This cover closes one end of a mains-powered vacuum pump, lets its cooling air through and carries the switch. Heights are from the bench: the case's end is 118 mm wide from 8 to 160, with 4.2 mm tapping screws at x ±49, height 152, and x ±27, heights 34 and 14; a 92 mm fan with a 40 mm hub turns behind it on an axis at height 93, and a snap-in switch for a 22 × 19.2 mm cut-out in a 2 mm panel sits at height 24 under a splash cap 29 × 25.5 mm. Everything below height 40 is the mains bay, so liquid entering with the air must run out again and not down into it (a foam strip 3 mm thick is stuck to the end of the case's floor, from height 40 to 43), no 12 mm finger may pass, and we need 2,000 a year.

Mains parts lie behind it, so the material is flame-retardant PC-ABS, injection moulded with 2.5 mm side walls and 1° of draft.

Eleven slots at 9.6 mm pitch are 7.2 mm wide at the face, well under the finger. They are open inside a 102 mm circle, about 55 cm² in all, which matches the fan's blade ring of 54 cm². Two upright bars tie the louvres together. The louvres follow the bowed face and run on behind the plate in one section, so there is no step where the mould parts.

A shelf 2.2 mm thick at height 40.3 roofs the mains bay. Its edge squeezes the foam to 2.2 mm, and its top lies just under the lowest slot, where liquid drains.

The switch sits in a flat recess 30 × 26 mm whose floor is 2 mm thick, as its snaps need. The screw bosses are cored to keep the walls even.

CAD program (build123d, mm):

```python
"""Switch cover, lying with its back on z = 0: y is the height above the bench, and z points out of the case."""

import math
from functools import cache
from build123d import *

WIDTH = 118
CORNER = 3
BASE_Z = 8
DECK_Z = 160
AXIS_Z = 93  # motor shaft, and middle of the grilles
TOP_PORT, MID_PORT, LOW_PORT = (49, 152), (27, 34), (27, 14)
WALL, DRAFT = 2.5, 1
INSIDE_R = 1.3
COVER_D, BOW_R, COVER_ROOM = 19, 151, 15
SLOTS, SLOT_PITCH, SLOT_W, SLOT_DEEP = 11, 9.6, 7.2, 4
PLATE_BACK = SLOT_DEEP + WALL  # the louvres run on behind the plate without a step
THROAT = SLOT_W - 2 * PLATE_BACK * math.tan(math.radians(DRAFT))  # of a slot, where the mould parts
GRILLE_TOP = AXIS_Z + ((SLOTS - 1) * SLOT_PITCH + THROAT) / 2 + WALL
WINDOW_D, BAR_X, BAR_W = 102, 25, 3
SINK_D, COVER_HOLE, BOSS_D, BOSS_CORE = 9, 5, 12, 6.5
SHELF_Z = 40.3
SHELF_T = 2.2
SEAL_GAP = 2.2
COVER_SCREWS = [(s * x, z, seat) for (x, z), seat in ((TOP_PORT, 6), (MID_PORT, 12), (LOW_PORT, 12)) for s in (-1, 1)]
PANEL_Z, PANEL_T, PANEL_H = 24, 2, 26
PANEL_FACE = COVER_ROOM + PANEL_T
SWITCH_PANEL_W, SWITCH_CUT = 30, (22, 19.4)
UP = (Align.CENTER, Align.CENTER, Align.MIN)
DOWN = (Align.CENTER, Align.CENTER, Align.MAX)


def lean(height, angle=DRAFT):
    return height * math.tan(math.radians(angle))


def bow(back):
    """All that lies more than `back` behind the cover's bowed face."""
    with BuildPart() as drum:
        with Locations((0, AXIS_Z, COVER_D - BOW_R)):
            Cylinder(BOW_R - back, 2 * DECK_Z, rotation=(90, 0, 0))
    return drum.part


def hollow(low, high, back):
    """The room between two heights, up to `back` behind the bowed face."""
    with BuildPart() as room:
        with BuildSketch():
            with Locations((0, (low + high) / 2)):
                RectangleRounded(WIDTH - 2 * WALL, high - low, 2)
        extrude(amount=COVER_ROOM, taper=DRAFT)
        add(bow(back), mode=Mode.INTERSECT)
    return room.part


def bay(low, high):
    """The room behind a plain band of the cover, with rounded corners."""
    with BuildPart() as room:
        add(hollow(low, high, WALL))
        fillet(room.edges().filter_by(Axis.Y).group_by(Axis.Z)[-1], 15)
        roof = room.faces().filter_by(lambda f: f.normal_at().Z > 0.5)
        fillet([e for e in roof.edges() if sum(e in f.edges() for f in roof) == 1], INSIDE_R)
    return room.part


def hoops(count, width, z):
    """Bars above z that follow the bow at the louvres' pitch, `width` wide at the back of the plate and widening outward."""
    inner, outer = width / 2 - lean(COVER_D), width / 2 + lean(COVER_D)
    with BuildPart() as bars:
        with BuildSketch(Plane.XY.offset(COVER_D - BOW_R)):
            with Locations((BOW_R - PLATE_BACK, AXIS_Z)), GridLocations(1, SLOT_PITCH, 1, count):
                Polygon((-COVER_D, inner), (-COVER_D, -inner), (COVER_D, -outer), (COVER_D, outer), align=None)
        revolve(axis=Axis((0, 0, COVER_D - BOW_R), (0, 1, 0)))
        split(bisect_by=Plane.XY.offset(z))
    return bars.part


def posts(seats, d, taper):
    """A round post on the axis of each cover screw, d across at z; `seats` gives z and length from the screw's seat."""
    with BuildPart() as part:
        add([Solid.make_cone(d / 2, d / 2 + lean(length, taper), length, Plane((x, y, z))) for x, y, seat in COVER_SCREWS for z, length in [seats(seat)]])
    return part.part


@cache
def cover_room():
    """The hollow behind a cover, round its ribs, shelf and bosses."""
    low, high = BASE_Z + WALL, DECK_Z - WALL
    with BuildPart() as room:
        add(hollow(low, high, WALL))
        split(bisect_by=Plane.XY.offset(SEAL_GAP), keep=Keep.BOTTOM)
        add([bay(low, SHELF_Z - SHELF_T / 2), hollow(SHELF_Z + SHELF_T / 2, high, PLATE_BACK), bay(GRILLE_TOP, high)])
        add(hoops(SLOTS - 1, SLOT_PITCH - THROAT, SEAL_GAP), mode=Mode.SUBTRACT)
        add(posts(lambda seat: (0, COVER_D), BOSS_D, DRAFT), mode=Mode.SUBTRACT)
        add(posts(lambda seat: (0, seat - WALL), BOSS_CORE, -DRAFT))
    return room.part


@cache
def cover():
    with BuildPart() as window:
        with Locations((0, AXIS_Z)):
            Cone(WINDOW_D / 2, WINDOW_D / 2 + lean(COVER_D), COVER_D, align=UP)
        with BuildSketch(Plane.XZ):
            with GridLocations(2 * BAR_X, 1, 2, 1):
                Trapezoid(BAR_W + 2 * lean(COVER_D), COVER_D, 90 - DRAFT, align=(Align.CENTER, Align.MIN))
        extrude(amount=-DECK_Z, mode=Mode.SUBTRACT)
    with BuildPart() as uncut:
        add(bow(SLOT_DEEP))
        add(window.part, mode=Mode.SUBTRACT)
    with BuildPart() as slots:
        add(hoops(SLOTS, THROAT, 0.2))
        add(uncut.part, mode=Mode.SUBTRACT)
    with BuildPart() as shell:
        with BuildSketch():
            with Locations((0, (BASE_Z + DECK_Z) / 2)):
                RectangleRounded(WIDTH, DECK_Z - BASE_Z, CORNER)
        extrude(amount=COVER_D + 1, taper=DRAFT)
        add(bow(0), mode=Mode.INTERSECT)
        fillet(shell.faces().sort_by(Axis.Z)[-1].edges(), 1.5)
        add(posts(lambda seat: (seat, COVER_D), SINK_D, DRAFT), mode=Mode.SUBTRACT)
        with Locations(*COVER_SCREWS):
            Hole(COVER_HOLE / 2, WALL)
        add(slots.part, mode=Mode.SUBTRACT)
        add(cover_room(), mode=Mode.SUBTRACT)
    return shell.part


def panelled_cover(width):
    """A cover with a flat seat for what is mounted in it."""
    with BuildPart() as part:
        add(cover())
        with BuildSketch(Plane.XY.offset(PANEL_FACE)):
            with Locations((0, PANEL_Z)):
                RectangleRounded(width, PANEL_H, 4)
        extrude(amount=WALL, mode=Mode.SUBTRACT)
    return part.part


with BuildPart() as part:
    add(panelled_cover(SWITCH_PANEL_W))
    with Locations((0, PANEL_Z, PANEL_FACE)):
        Box(*SWITCH_CUT, PANEL_FACE, align=DOWN, mode=Mode.SUBTRACT)

result = part.part
```
